Rear wall of a walking robot's chest, and carrier of its electronics. Places are (x from the middle to the robot's right, height above ground) in mm.

- Side frames in front of the edges, M2.5 threads: (±71.5, 388), (±71.5, 445), (±71.5, 510).
- A fall guard stands on the rear face, screwed through at (±71.5, 498).
- The chest is 148 wide, from 356 to 527.
- Computer, 130 g, M3: (-42.9, 488), (-42.9, 408), (42.9, 484.2), (42.9, 410.5).
- Its lid, M3: (±55.5, 410), (±55.5, 486).
- Power board, M3: (±51.5, 369.5), (±51.5, 398.5), (-14, 446), (9, 446).
- Regulator in front, 37 x 34, M2.5: (±15, 472).
- Leads with plugs pass at (±37, 468), within 30 x 20, and must not chafe.
- Nor must the cables of arms and neck, up to 3.2 thick, which pass at (±26, 515) and (-16, 508).
- A battery holder's ribs lean on the front at x 0 and ±28, from 406 to 452.
- Falls: five times the parts' weight.
- Five a year, light.

Everything here lies in one plane, so a flat sheet does the work. I choose 2 mm 5052, laser-cut to 148 x 171 mm, with the holes drilled in a jig. It covers the edges of the chest's floor and top, and its eight edge screws tie the two side frames together.

The fall guard's feet are screwed through the sheet into the side frames, so the sheet doesn't have to take a blow alone.

Mass comes out through windows placed between the hole groups. One of them, 136 mm wide, runs from height 417 to 440, and the battery's ribs still find metal above and below it. Strips of 6 mm remain along both sides for the frame screws.

The two lead openings are 30 x 20 mm with corners of 4 mm radius, round enough for a rubber edge strip to follow. The other windows have corners of 2.5 mm. The cables of arms and neck take the top one, from height 504 to 522, where bare sheet edges would chafe them. So I line its two long edges with straight lengths of the same strip, 130 mm each. They are glued on, as they don't close to a ring that holds itself, and this is done before the cables go in.

The part in CadQuery (millimetres):

```python
"""Back plate."""

import cadquery as cq

SHEET = 2
PLATE, THICK_PLATE = 3, 5
M2, M25, M3 = 2, 2.5, 3
CLEAR = {M2: 2.2, M25: 2.7, M3: 3.2}
CORNER = 2.5  # inside corners of all windows but the two for leads
SPACER = 3
ANKLE_Z = 58
LINK = 114
KNEE_GAP = 42
KNEE_Z = ANKLE_Z + LINK + KNEE_GAP / 2
HIP_Z = KNEE_Z + KNEE_GAP / 2 + LINK
HIP_YOKE_UP = 26
YAW_SUNK = 2
YAW_RING_Z = HIP_Z + HIP_YOKE_UP
YAW_Z = YAW_RING_Z + SPACER  # lower face of the bearing on which a leg turns, sunk into the chest's floor
FLOOR_Z = YAW_Z + YAW_SUNK  # upper face of the chest's floor
CAGE_X = 74
TOP_Z = 524
POST_X = CAGE_X - THICK_PLATE / 2
REAR_GUARD_Z = 498
BACK_SCREWS = (388, 445, 510)
LID_POSTS = [(side * 55.5, z) for side in (-1, 1) for z in (410, 486)]
BACK_WINDOWS = [((-46, 46), (362, 402)), ((-68, 68), (417, 440)), ((-68, 68), (504, 522)),  # cables pass the top one, from 504 to 522: rubber strip on its long edges
                *[((side * a, side * 68), z) for side in (-1, 1) for a, z in ((57, (362, 402)), (56, (454, 480)))]]
PC104, PC104_HOLES, PC104_Z = (90.17, 95.89), [(5.08, 5.08), (85.09, 5.08), (8.89, 90.81), (82.55, 90.81)], 448
POWER_Z = 384  # sockets and fuses lie on a strip below the computer; a tongue reaches up under it
POWER_HOLES = [(-51.5, -14.5), (51.5, -14.5), (-51.5, 14.5), (51.5, 14.5), (-14, 62), (9, 62)]
REGULATOR_Z = 472
REGULATOR_PITCH = 30
LEAD_WINDOW, LEAD_WINDOW_AT, WAY_CORNER = (30, 20), (37, 468), 4


def shifted(points, by):
    return [(x + by[0], y + by[1]) for x, y in points]


def span(x, y):
    """A sheet from x[0] to x[1] and from y[0] to y[1]."""
    size = abs(x[1] - x[0]), abs(y[1] - y[0])
    return cq.Workplane("XY").moveTo(sum(x) / 2, sum(y) / 2).rect(*size).extrude(SHEET)


PC104_MOUNTS = shifted(PC104_HOLES, (-PC104[0] / 2, -PC104[1] / 2))
COMPUTER_POSTS = [(y, PC104_Z - x) for x, y in PC104_MOUNTS]
POWER_POSTS = shifted(POWER_HOLES, (0, POWER_Z))
BACK_HOLES = [(side * POST_X, z) for side in (-1, 1) for z in BACK_SCREWS]
REAR_GUARD_HOLES = [(side * POST_X, REAR_GUARD_Z) for side in (-1, 1)]
REGULATOR_HOLES = [(side * REGULATOR_PITCH / 2, REGULATOR_Z) for side in (-1, 1)]
LEAD_WINDOWS = [(side * LEAD_WINDOW_AT[0], LEAD_WINDOW_AT[1]) for side in (-1, 1)]

plate = span((-CAGE_X, CAGE_X), (FLOOR_Z - PLATE, TOP_Z + PLATE))
for window in BACK_WINDOWS:
    plate = plate.cut(span(*window).edges("|Z").fillet(CORNER))
for x, z in LEAD_WINDOWS:
    lead_window = cq.Workplane("XY").moveTo(x, z).rect(*LEAD_WINDOW).extrude(SHEET)
    plate = plate.cut(lead_window.edges("|Z").fillet(WAY_CORNER))

plate = (
    plate.faces(">Z").workplane(origin=(0, 0, 0))
    .pushPoints(BACK_HOLES + REAR_GUARD_HOLES + REGULATOR_HOLES).hole(CLEAR[M25])
    .pushPoints(POWER_POSTS + COMPUTER_POSTS + LID_POSTS).hole(CLEAR[M3])
)

result = plate
```
